Inside the clear dome of an air-line lubricator, oil has to rise on one side of a wall and fall as visible drops on the other; this part is that wall. It stands in a 15 mm well, and from the well's floor the neighbours are a 6 × 2 mm O-ring lying round a central 2.5 mm drip hole, a 1.5 mm oil hole 6.4 mm off centre, the dome's end face at 3 mm, with an 11.9 mm opening, and a brass nozzle 3 mm in diameter, from its tip at 13.5 mm to a 5.5 mm shoulder at 16 mm. The dome is screwed down on the part at any angle and must squeeze the O-ring by 20%, and its bore, 11.5 mm at the narrowest, needs about 1 mm of oil space all round. Air pressure is nearly equal on both sides, the oil is VG32 at 5 to 50 °C, and 200,000 a year are needed.

With almost equal pressure on both sides, the wall needs clarity and oil resistance more than strength. I mould it in a clarified polypropylene. Its top hole is 0.08 mm smaller than the 3 mm nozzle, a stretch of 2.7%, which this soft plastic takes; polycarbonate could craze under it.

The tube is 9.8 mm across just above its foot and 9.4 mm at the top, which leaves the oil its 1 mm inside the dome. The wall is an even 1.7 mm. The roof is 1.5 mm thick, so the nozzle's tip hangs 1 mm below it and drops fall free.

Four lugs centre the foot in the well and take the dome's push, while oil rises between them. A recess in the foot holds the O-ring at 1.6 mm high, a squeeze of 20%. The foot stops 0.4 mm above the floor, so oil gets out even when a lug stands over its hole. One lug is cut short, to keep the gate's mark off the well.

The part in build123d (millimetres):

```python
"""Drip tube. Its top is pressed on the brass nozzle; the dome's end bears on its lugs and squeezes the O-ring in its foot. Height 0 is the well's mouth, 8 mm above its floor."""

from build123d import *

BOSS_TOP = 16
DOME_DRILL = 15
DOME_FLOOR = 8
GATE_ROOM = 0.7
DOME_THREAD_H = 5
DRIP_D, DRIP_TOP, DRIP_WALL = 9.8, 8, 1.5
DRIP_RING, DRIP_CORD, DRIP_FOOT_D, DRIP_LUGS, DRIP_LUG_W, DRIP_TIGHT = 6, 2, 11.7, 4, 3, 0.08
DRIP_SEAT = DOME_FLOOR - BOSS_TOP + 0.8 * DRIP_CORD
DRIP_FOOT = DRIP_SEAT - 0.6 * DRIP_CORD
NOZZLE_D = 3
CUT = Mode.SUBTRACT


def spin(*corners, on=Plane.XY, mode=Mode.ADD):
    """Revolves an outline of (diameter, height) or (diameter, height, corner radius) about the plane's normal."""
    with BuildSketch(Plane(on.origin, x_dir=on.x_dir, z_dir=-on.y_dir)) as outline:
        Polygon(*[(c[0] / 2, c[1]) for c in corners], align=None)
        for d, z, radius in (c for c in corners if len(c) == 3):
            fillet(outline.vertices().sort_by_distance((d / 2, z, 0))[0], radius)
    revolve(outline.sketch, Axis(on.origin, on.z_dir), mode=mode)


def rod(d, z0, z1, at=(0, 0), on=Plane.XY, taper=0, mode=Mode.ADD):
    """A round of diameter d at height z0 that runs to z1, narrowing by the taper."""
    with BuildSketch(on.offset(z0)) as circle:
        with Locations(at):
            Circle(d / 2)
    extrude(circle.sketch, z1 - z0, taper=taper, mode=mode)


gland, seat, roof, hole = DRIP_RING + 2 * DRIP_CORD - 0.15, DRIP_SEAT, DRIP_TOP - DRIP_WALL, NOZZLE_D - DRIP_TIGHT
with BuildPart() as tube:
    with BuildSketch(Plane.XY.offset(DRIP_FOOT)):  # the lugs centre it in the well, and oil rises between them
        with PolarLocations(DRIP_FOOT_D / 2, DRIP_LUGS):
            Rectangle(4, DRIP_LUG_W)
    extrude(amount=-DOME_THREAD_H - DRIP_FOOT, taper=1)
    rod(DOME_DRILL - 0.4, DRIP_FOOT, 0, taper=1, mode=Mode.INTERSECT)
    split(bisect_by=Plane.YZ.offset(DOME_DRILL / 2 - GATE_ROOM), keep=Keep.BOTTOM)  # a flat on the gated lug keeps the vestige off the well
    spin((0, DRIP_FOOT), (DRIP_FOOT_D, DRIP_FOOT), (DRIP_FOOT_D - 0.1, seat + 0.3), (DRIP_D, seat + 1.2), (DRIP_D - 0.4, DRIP_TOP, 0.8), (0, DRIP_TOP))
    spin((0, DRIP_FOOT), (gland, DRIP_FOOT), (gland, seat), (DRIP_RING + 0.4, seat), (DRIP_RING, roof, 0.5), (hole, roof), (hole, DRIP_TOP), (0, DRIP_TOP), mode=CUT)

result = tube.part
```
